A robot joint's cable leaves through a hollow aluminium stub and then twists up to 90 deg each way as the joint turns. The plug inside must not feel that twist, so the cable has to be held where it passes the stub.

The stub's bore is 21 mm across and 7.5 mm long, and doesn't turn relative to the plug. The cable is a bundle of four cores and a twisted pair, 3.6 mm over all, and runs down the middle. Its plugs are already on when this piece is fitted. It is warm in there and there may be a trace of grease. 800 pieces a year, fitted by hand.

The job is to grip something soft without cutting it, in a bore with room to spare. A flat disc of NBR does it: the rubber stands grease and warmth, and a disc can be cut by laser from 2 mm sheet without any mould.

The hole is 3.1 mm, so it squeezes the 3.6 mm bundle by half a millimetre. The outside is 21.4 mm, 0.4 mm over the bore, which holds the disc in place while its silicone sets. Once bonded, it passes the cable's twist into the stub.

Since the plugs can't pass a 3 mm hole, a slit 0.5 mm wide runs from the hole to the rim. The disc is opened, laid round the cable and pushed in, and the bore then closes the slit round the cores.

The part in CadQuery (millimetres):

```python
"""Stub grommet."""

import cadquery as cq

SEAL_SQUEEZE = 0.4  # squeeze of the rim, on the diameter
STUB_BORE = 21
HOLE = 3.1
SLIT = 0.5
THICK = 2  # in the stubs of J2 and J4, it keeps the twist off the plug

r = (STUB_BORE + SEAL_SQUEEZE) / 2
grommet = cq.Workplane("XY").circle(r).circle(HOLE / 2).extrude(THICK)
slit = cq.Workplane("XY").center(0, r).rect(SLIT, 2 * r).extrude(THICK)

result = grommet.cut(slit)
```
